Hydraulic valves are shipped without their electric plug, so the bare contacts need protection from knocks and dirt until a fitter connects the valve. This part covers them and is then thrown away.

**Connector** (heights from its shoulder)

- The shoulder is 31.2 mm square. On it stands a block 28 mm square, with 2.5 mm corner radii and 2 mm high.
- Three blades, 6.3 x 0.8 mm, rise from the block, each centred 9 mm from the middle. Two end at 11.5 mm and the earth blade at 12.5 mm.

**Requirements**

- Push on by hand at the end of assembly, and stay on in transit in any position.
- Come off by hand, without tools and without bending a blade.
- Allow for normal scatter in the size of moulded parts.
- Cost very little; 3,000 are needed a year.

A cap that is pushed on once and pulled off by hand should give way before the connector does, so I mould it in soft LDPE.

The inside is 28.2 mm square at the mouth and clears the block by 0.1 mm a side. Only eight small ribs grip, two on each side, and each overlaps the block by 0.2 mm. They crush to suit the actual size, where a plain fit would come out loose or tight. Their tips taper to start the cap easily.

The room is 12.7 mm deep, which leaves 0.2 mm over the earth blade. The outside is 31 mm square, so the rim rests on the shoulder, and the walls are 1.4 mm thick there. The top is sunk 1.8 mm inside a rim; left full, the roof would be 2.8 mm thick, twice the walls, and slow to cool.

Two ears stand out about 2.2 mm at the top for the fingers, and each needs a slide in the mould. The rim has two notches, whose cut runs on across the sunk top, 0.2 mm deep, and leaves the roof 0.8 mm thick along the middle.

The walls run on unbroken all round. Even a 3.4 x 1.8 mm window in one side would open straight into the room round the blades and let dirt in, and it would need a third slide.

The model, in FreeCAD:

```python
"""Connector cap."""

import math

import FreeCAD as App
import Part
from FreeCAD import Vector

MOULD_DRAFT = 1
EDGE = 0.5
CRUSH_R, CRUSH, CRUSH_L, CAP_PLAY = 0.6, 0.2, 2, 0.2  # crush ribs hold the cap on the block
BASE_H = 9
BASE_R = 4
STEP_W = 28
STEP_R = 2.5
FACE_H = 11
HOOD_W, HOOD_H = 31, 15.5
HOOD_ROOF, HOOD_WALL, HOOD_RIB_PITCH = 12.7, 1, 20
EAR_AT, EAR, NOTCH_W, NOTCH_R = (14.5, 10), (6, 9, 2), 11.5, 30
Z_AXIS = Vector(0, 0, 1)


def rounded_rectangle(width, depth, radius, z=0):
    """A closed wire centred on the Z axis."""
    x, y = width / 2, depth / 2
    u, v = x - radius, y - radius
    return Part.Wire([
        Part.makeLine(Vector(x, -v, z), Vector(x, v, z)),
        Part.makeCircle(radius, Vector(u, v, z), Z_AXIS, 0, 90),
        Part.makeLine(Vector(u, y, z), Vector(-u, y, z)),
        Part.makeCircle(radius, Vector(-u, v, z), Z_AXIS, 90, 180),
        Part.makeLine(Vector(-x, v, z), Vector(-x, -v, z)),
        Part.makeCircle(radius, Vector(-u, -v, z), Z_AXIS, 180, 270),
        Part.makeLine(Vector(-u, -y, z), Vector(u, -y, z)),
        Part.makeCircle(radius, Vector(u, -v, z), Z_AXIS, 270, 360),
    ])


def block(width, depth, radius, height, z=0):
    """A straight block with rounded corners."""
    return Part.Face(rounded_rectangle(width, depth, radius, z)).extrude(Vector(0, 0, height))


def drafted_block(width, radius, height, z=0):
    """A square block with rounded corners that narrows upwards."""
    inset = height * math.tan(math.radians(MOULD_DRAFT))
    bottom = rounded_rectangle(width, width, radius, z)
    top = rounded_rectangle(width - 2 * inset, width - 2 * inset, radius - inset, z + height)
    return Part.makeLoft([bottom, top], True, True)


def crush_rib(height):
    """A drafted rib with a straight grip and a lead-in at its tip."""
    root = height - CRUSH_L
    foot = Part.makeCone(CRUSH_R + root * math.tan(math.radians(MOULD_DRAFT)), CRUSH_R, root)
    grip = Part.makeCylinder(CRUSH_R, CRUSH_L - CRUSH_R, Vector(0, 0, root))
    tip = Part.makeCone(CRUSH_R, CRUSH_R - 2 * CRUSH, CRUSH_R, Vector(0, 0, height - CRUSH_R))
    return foot.multiFuse([grip, tip]).removeSplitter()


def hood_hollow():
    width = STEP_W + CAP_PLAY
    step = FACE_H - BASE_H
    room = block(width, width, STEP_R, step)
    room = room.fuse(drafted_block(width, STEP_R, HOOD_ROOF - step, step)).removeSplitter()
    rib = crush_rib(HOOD_ROOF).rotated(Vector(0, 0, 0), Vector(1, 0, 0), 180)
    ribs = []
    for angle in (0, 90, 180, 270):
        for y in (-HOOD_RIB_PITCH / 2, HOOD_RIB_PITCH / 2):
            placed = rib.translated(Vector(STEP_W / 2 + CRUSH_R - CRUSH, y, HOOD_ROOF))
            ribs.append(placed.rotated(Vector(0, 0, 0), Z_AXIS, angle))
    return room.cut(ribs)


deck = HOOD_ROOF + HOOD_WALL
cap = drafted_block(HOOD_W, BASE_R, HOOD_H)

# pull ears
ear = block(EAR[0], EAR[1], 2, EAR[2], HOOD_H - EAR[2])
ear.translate(Vector(EAR_AT[0], EAR_AT[1], 0))
cap = cap.multiFuse([ear, ear.rotated(Vector(0, 0, 0), Z_AXIS, 180)]).removeSplitter()
cap = cap.makeFillet(0.8, [e for e in cap.Edges if e.CenterOfMass.z > HOOD_H - 0.01])

cap = cap.cut(block(STEP_W - EDGE, STEP_W - EDGE, STEP_R, HOOD_H - deck, deck))

# thumb notches in the rim
notch_z = deck + NOTCH_R - 0.2
notch = Part.makeCylinder(NOTCH_R, 2 * HOOD_W, Vector(0, -HOOD_W, notch_z), Vector(0, 1, 0))
notch = notch.common(Part.makeBox(NOTCH_W, 2 * HOOD_W, 3 * NOTCH_R,
                                  Vector(-NOTCH_W / 2, -HOOD_W, notch_z - 1.5 * NOTCH_R)))
cap = cap.cut(notch)

cap = cap.cut(hood_hollow())

result = cap.removeSplitter()
Part.show(result)
```
